Two angular contact bearings stand on a fixed tube and carry the rotor of a small actuator. Something must clamp their inner rings, and with them the whole motor stack, forward along the tube.

- The tube has a male thread 20 × 0.75 that ends 0.5 mm inside the rear bearing.
- Rear bearing: inner ring 20 bore, 23.8 outside. Its shield starts at Ø24.2, only 0.3 mm below the ring's face, and turns.
- Room: a turning ring with a 29.4 mm bore surrounds the place, and a turning disc lies 6.2 mm behind the bearing's face.
- It is tightened from the rear, over the tube's end, and must come off for service.
- Thrust 315 N either way, on top of the clamping force.
- Needed: 1,000 a year.

A threaded ring does the job in one piece. It is turned from free-cutting steel 11SMnPb30 and blackened; nose and thread are cut in one chucking, so the clamping face is square to the thread.

The nose is 23 mm across and stands 0.4 mm proud. It lies inside the 23.8 mm inner ring, so it presses on that ring alone and keeps the body off the turning shield.

The body is 28 mm across, which leaves 0.7 mm to the ring that turns around it. At 3.3 mm long it has 4.4 turns of thread and stays 2.9 mm clear of the disc. With half the thread's cylinder in shear, 315 N gives 315 / (π × 20 × 3.3 / 2) = 3 MPa. The clamping force comes on top: tightened to 2 kN, the thread bears at most 2,315 N, or 22 MPa. The tube's thread is the weaker one; its aluminium 6061-T6 yields in shear at about 160 MPa, so it holds.

There is no room for a spanner on the outside. Four 2 mm holes on a 24.2 mm circle take a pin wrench from the rear. They go right through, and the bearing's shield lies 3.6 mm from the ring's rear face, so the wrench's pins are at most 3 mm long. Thread lock keeps the ring from working loose as the thrust reverses, and gives way to the wrench for service.

The model, in OpenSCAD:

```openscad
// Lock ring. The origin is the middle of its rear face; the nose, at the top, meets the bearing.

$fn = 96;

EDGE = 0.3;  // broken edges
LOCK_THREAD = [20, 0.75];
LOCK_D = 28;  // clamps the inner rings
LOCK_T = 3.3;
LOCK_NOSE_D = 23;
LOCK_NOSE = 0.4;
LOCK_HOLES = 4;  // for a pin wrench
LOCK_HOLE_D = 2;
LOCK_CIRCLE = 24.2;
eps = 0.01;

module ring_body() {
    rotate_extrude()
        polygon([
            [LOCK_THREAD[0] / 2, 0],
            [LOCK_D / 2, 0],
            [LOCK_D / 2, LOCK_T - LOCK_NOSE - EDGE],
            [LOCK_D / 2 - EDGE, LOCK_T - LOCK_NOSE],
            [LOCK_NOSE_D / 2, LOCK_T - LOCK_NOSE],
            [LOCK_NOSE_D / 2, LOCK_T],  // bears on the inner ring alone
            [LOCK_THREAD[0] / 2, LOCK_T]
        ]);
}

difference() {
    ring_body();
    for (i = [0 : LOCK_HOLES - 1])
        rotate([0, 0, i * 360 / LOCK_HOLES])
            translate([LOCK_CIRCLE / 2, 0, -eps])
                cylinder(d = LOCK_HOLE_D, h = LOCK_T + 2 * eps);
}
```
